A robot's 4.9 kg battery slides in from the rear on to a fixed socket. Design what guides and holds it. Datum: tops of two cross-beams, at the robot's centre; y to the rear, in mm.

- Beams: M5 threads at x ±42, y ±179.
- Battery: 120 wide, 340 long, 62 high, nose at y −120.5. Both upper edges are cut back 13 wide and 6 deep, except over the last 14 at the rear. Grooves underneath clear the M5 screw heads.
- Socket: 24 deep, just ahead of the nose, on M4 screws at x ±42, y −132.5.
- Rear housing wall: inner face at y 221, z 33, leaning 5 degrees with its foot forward. Its door needs four M4 threads at x ±75, 12 above and below that point. The door's pads push the battery forward with about 55 N.
- Motor plugs beside the bay, at x ±104, y ±65 to ±89 and z 2.5, must stay reachable with the battery out.
- Spray can enter from a grille at the front, 82 across, with its middle at x 0, z 24.5.
- Room: x ±79 where |y| is under 65; 80 high.
- Ten a year.

One folded sheet can guide the pack, hold it down and carry both socket and door threads, so their positions all come from one laser cut. I use 1.5 mm 5052 aluminium with seven bends.

The sides stand 125 mm apart. At 122 mm, 1 mm clear of the pack on each side, the 1.5 mm bends at their feet would leave only 119 mm of flat floor, and a pack with square lower edges would ride on them. At 125 mm the flat floor is 125 − 2 × 1.5 = 122 mm wide, so the pack lies flat with 1 mm to spare on each side. Lips turn in over its cut-back edges with 1 mm of play, so it cannot jump out. Their edges are 96 mm apart and guide the pack's 94 mm wide top, also with 1 mm on each side; their rear ends slant at 45 degrees to lead it in. The full-height end of the pack stays behind the lips, so it goes in one way only.

At the rear, two ears turn outward, 25 mm wide, and lean 5 degrees with the housing. They take pressed-in standoffs for the door, so the door pulls on metal and not on the housing.

The floor narrows to 112 mm ahead of the pack and carries the socket. It ends in a front wall 66 mm high that stops spray. Windows of 240 × 40 mm in the sides let a hand through to the motor plugs, and one in the floor saves weight.

CAD program (FreeCAD, mm):

```python
"""Battery bay. z = 0 is its floor's upper face, 1.5 above the beams' tops. Lips ride over the pack's shoulders, ears take the door's screws, and the front wall stops spray from the grille.
With the pack out, a hand reaches the motor plugs through the side windows."""

import math
import FreeCAD as App
import Part
from FreeCAD import Vector

CLEAR = {3: 3.4, 4: 4.5, 5: 5.5, 6: 6.6}  # ISO 273 medium
CLINCH_HOLE = {3: 4.2, 4: 5.4, 5: 6.4, 6: 8.7}  # self-clinching nuts
STANDOFF_HOLE = {3: 4.2, 4: 7.1}  # self-clinching standoffs
BEND_RADIUS = {1.5: 1.5, 2: 2, 3: 4}  # inside, by thickness
CLEARANCE = 118
TUB_L = 456
TUB_H = 111
TUB_WALL = 3
TUB_DRAFT = 5
TRAY_Z = 131
BEAM_H = 17.5
BATTERY = (120, 340, 62)
BATTERY_PLAY = 1
BATTERY_NOSE_Y = -120.5
BATTERY_SHOULDER = (13, 6)
BATTERY_END = 14
DOCK = (64, 24, 34)
DOCK_SCREWS = [(-42, 0), (42, 0)]
DOCK_AT = (0, BATTERY_NOSE_Y - DOCK[1] / 2)
BAY_T = 1.5
BAY_FRONT = -196
BAY_FRONT_HALF = 56
BAY_BAFFLE = 66
BAY_SCREW = (42, 179)
BAY_WINDOW, BAY_FLOOR_WINDOW, BAY_EAR, BAY_GAP = (240, 40), (64, 230), (25, 22), 0.5
BAY_Z = TRAY_Z + BEAM_H + BAY_T
BAY_DOOR_SCREW = (75, 12)
DOWN = Vector(0, 0, -1)


def four(x, y):
    return [(a * x, b * y) for a in (1, -1) for b in (-1, 1)]


def both_sides(points):
    """An outline that is symmetric about x = 0, from its left half."""
    return [*points, *[(-x, *rest) for x, *rest in reversed(points)]]


def holes(d, places, axis=Vector(0, 0, 1), length=16):
    """Cutters for through holes, centred on each place."""
    return [Part.makeCylinder(d / 2, length, p - axis * (length / 2), axis) for p in places]


def plate(points, thickness):
    """A flat wall from its outline, thickened along a vector."""
    outline = [Vector(p) for p in points]
    return Part.Face(Part.makePolygon(outline + outline[:1])).extrude(thickness)


def bend(a, b, normal, radius):
    """A 90 degree bend that starts at a wall's edge from a to b. The wall's thickness lies along normal; a negative radius bends towards it."""
    t = normal * BAY_T
    strip = Part.Face(Part.makePolygon([a, b, b + t, a + t, a]))
    return strip.revolve(a - normal * radius, a - b, 90)


def tub_inset(z):
    return (TUB_H - z) * math.tan(math.radians(TUB_DRAFT))


BATTERY_MIDDLE = BAY_Z + BATTERY[2] / 2
BAY_MOUTH = Vector(0, TUB_L / 2 - tub_inset(BATTERY_MIDDLE - CLEARANCE), BATTERY_MIDDLE - CLEARANCE)
MOUTH_NORMAL = Vector(0, math.cos(math.radians(TUB_DRAFT)), -math.sin(math.radians(TUB_DRAFT)))
MOUTH_UP = Vector(0, math.sin(math.radians(TUB_DRAFT)), math.cos(math.radians(TUB_DRAFT)))
BAY_DOOR_BOLTS = four(*BAY_DOOR_SCREW)
BAY_BOLTS = four(*BAY_SCREW)
DOCK_BOLTS = [(x, DOCK_AT[1] + y) for x, y in DOCK_SCREWS]
EAR = BAY_MOUTH - MOUTH_NORMAL * (TUB_WALL + BAY_GAP) + Vector(0, 0, CLEARANCE - BAY_Z)


def ear_y(z):
    return EAR.y + (z - EAR.z) * math.tan(math.radians(TUB_DRAFT))


# The pack lies on the flat floor between the bends; the lips' edges guide it, and their slanted rear ends lead it in
r = BEND_RADIUS[BAY_T]
outer = r + BAY_T
half, top, nose = BATTERY[0] / 2 + BATTERY_PLAY + r, BATTERY[2] - BATTERY_SHOULDER[1] + BATTERY_PLAY, BATTERY_NOSE_Y
lip_x = BATTERY[0] / 2 - BATTERY_SHOULDER[0] + BATTERY_PLAY
lip_end, low, high = nose + BATTERY[1] - BATTERY_END - 5, EAR.z - BAY_EAR[1], EAR.z + BAY_EAR[1]
flat = half - r
floor_end = ear_y(0) - 2 * BAY_T

floor = plate(both_sides([(BAY_FRONT_HALF, BAY_FRONT + r, 0), (BAY_FRONT_HALF, nose, 0), (flat, nose, 0), (flat, floor_end, 0)]), DOWN * BAY_T)
baffle = [
    bend(Vector(-BAY_FRONT_HALF, BAY_FRONT + r, 0), Vector(BAY_FRONT_HALF, BAY_FRONT + r, 0), DOWN, r),
    plate([(-BAY_FRONT_HALF, BAY_FRONT, r), (BAY_FRONT_HALF, BAY_FRONT, r), (BAY_FRONT_HALF, BAY_FRONT, BAY_BAFFLE), (-BAY_FRONT_HALF, BAY_FRONT, BAY_BAFFLE)], Vector(0, -BAY_T, 0)),
]

# Side wall, lip and ear, each after its bend
outward = Vector(1, 0, 0)
wall_top = top - r
wall_gap = outer / math.cos(math.radians(TUB_DRAFT))
ear_low, ear_high = Vector(half, ear_y(low), low), Vector(half, ear_y(high), high)
side = [
    bend(Vector(flat, nose, 0), Vector(flat, floor_end, 0), DOWN, r),
    plate([(half, nose, r), (half, ear_y(r) - wall_gap, r), (half, ear_y(wall_top) - wall_gap, wall_top), (half, nose, wall_top)], outward * BAY_T),
    bend(Vector(half, nose, wall_top), Vector(half, lip_end - r, wall_top), outward, r),
    plate([(flat, nose, top), (flat, lip_end - r, top), (lip_x, lip_end - half + lip_x, top), (lip_x, nose, top)], Vector(0, 0, BAY_T)),
    bend(ear_low - MOUTH_NORMAL * outer, ear_high - MOUTH_NORMAL * outer, outward, -outer),
    plate([ear_low + outward * outer, ear_high + outward * outer, ear_high + outward * BAY_EAR[0], ear_low + outward * BAY_EAR[0]], MOUTH_NORMAL * -BAY_T),
]
other_side = [s.mirror(Vector(0, 0, 0), Vector(1, 0, 0)) for s in side]
bay = floor.multiFuse([*baffle, *side, *other_side]).removeSplitter()

window_y = nose + BATTERY_END + BAY_WINDOW[0] / 2
window = Part.makeBox(2 * BATTERY[0], BAY_WINDOW[0], BAY_WINDOW[1], Vector(-BATTERY[0], window_y - BAY_WINDOW[0] / 2, top / 2 - BAY_WINDOW[1] / 2))
window = window.makeFillet(10, [e for e in window.Edges if e.BoundBox.XLength > 1])
floor_window = Part.makeBox(BAY_FLOOR_WINDOW[0], BAY_FLOOR_WINDOW[1], BAY_T, Vector(-BAY_FLOOR_WINDOW[0] / 2, window_y - BAY_FLOOR_WINDOW[1] / 2, -BAY_T))
floor_window = floor_window.makeFillet(10, [e for e in floor_window.Edges if e.BoundBox.ZLength > 1])

cutters = [
    window,
    floor_window,
    *holes(CLEAR[5], [Vector(x, y, 0) for x, y in BAY_BOLTS]),
    *holes(CLINCH_HOLE[4], [Vector(x, y, 0) for x, y in DOCK_BOLTS]),
    *holes(STANDOFF_HOLE[4], [EAR + Vector(x, 0, 0) + MOUTH_UP * y for x, y in BAY_DOOR_BOLTS], MOUTH_NORMAL),
]
for cutter in cutters:
    bay = bay.cut(cutter)

result = bay.removeSplitter()
Part.show(result)
```
